Each stator tooth of a servo motor carries one coil, 36,000 a year in all. With its insulation the tooth is 6.5 mm wide; the stack is 45.5 mm long with 3.2 mm of insulator at each end, under a rounded saddle. Turns may lie from 46 to 61.5 mm from the motor's axis. The next tooth is 15 degrees away, and a winding needle 2.2 mm thick must pass between finished coils. The coil must add about 7.1 V to its phase at 1,000 rpm, where one turn adds 0.32 V, with at most 0.075 ohm cold. It sees 33 A for a second. Its ends enter a circuit board at 62.2 mm from the axis, 3.8 mm to one side of the tooth's middle and 4.75 mm to the other; the board's far face is 14.1 mm behind the stack.

7.1/0.32 gives 22 turns. They take about 2.9 m of wire; at 1 mm diameter that is 0.064 ohm, while 0.8 mm wire would have 0.10 ohm. The wire is enamelled copper, laid straight onto the tooth by needle.

The first layer has 13 turns at a pitch of 1.1 mm. The second has nine, nested in the grooves of the first, so it adds only 0.95 mm on each side. It keeps to the outer part of the tooth, where the slot is wider, and leaves a lane of 2.9 mm to the next coil. A second layer as long as the first would leave about 1.7 mm, too little for the needle.

The turns cross the tooth's ends in half circles over the saddle. Both wire ends step outward to 62.2 mm with 1.5 mm bends and run straight back, 1.5 mm past the board for soldering.

The model, in build123d:

```python
"""Coil."""

from build123d import *

STACK = 45.5
WIRE = 1  # 1.09 over its solderable enamel, grade 2, class 180
WIRE_PITCH = 1.1
LAYER_TURNS = (13, 9)  # the outer layer starts where it leaves a lane of 2.9 for the needle, which is 2.2 thick
LAYER_AT = (3.8, 4.75)  # from the tooth's middle; the outer layer lies in the grooves of the inner one
FIRST_TURN_R = 60.6
LAYER_LIFT = 1  # the outer layer crosses the inner one at the ends
TAIL_R, TAIL_JOG_AT, TAIL_BEND_R = 62.2, -5, 1.5  # both ends of a coil step outward, into the insulator's rim
TAIL_OUT = 1.5
INSULATOR_T = 3.2
INSULATOR_H = 12.5
BOARD_T = 1.6
TAIL_END = -INSULATOR_H - BOARD_T - TAIL_OUT
TAIL_JOG = TAIL_R - FIRST_TURN_R  # at 45 degrees


def coil_runs():
    """The wire's straight runs (x, y, from z, to z): inward in the first layer, outward in the second. z = 0 is the stack's rear face."""
    inner, outer = (2 * turns for turns in LAYER_TURNS)
    runs, z = [], -INSULATOR_T
    for k, step in enumerate([*range(inner), *reversed(range(outer))]):
        over = INSULATOR_T + LAYER_LIFT * (k >= inner - 1)
        side, end = (1, STACK + over) if k % 2 == 0 else (-1, -over)
        runs.append((FIRST_TURN_R - step * WIRE_PITCH / 2, side * LAYER_AT[k >= inner], z, end))
        z = end
    return runs


def coil_tail(x, y, z):
    """Corners of one end of the coil, from its run out to the board."""
    return [(x, y, z), (x, y, TAIL_JOG_AT), (TAIL_R, y, TAIL_JOG_AT - TAIL_JOG), (TAIL_R, y, TAIL_END)]


runs = coil_runs()
start, finish = coil_tail(*runs[0][:3])[::-1], coil_tail(*runs[-1][:2], runs[-1][3])
with BuildPart() as coil:
    with BuildLine() as wire:
        FilletPolyline(*start, radius=TAIL_BEND_R)
        for (x, y, begin, end), after in zip(runs, [*runs[1:], None]):
            Line((x, y, begin), (x, y, end))
            if after:
                TangentArc((x, y, end), after[:3], tangent=(0, 0, end - begin))
        FilletPolyline(*finish, radius=TAIL_BEND_R)
    with BuildSketch(Plane(start[0])):
        Circle(WIRE / 2)
    sweep(path=wire.wire())

result = coil.part
```
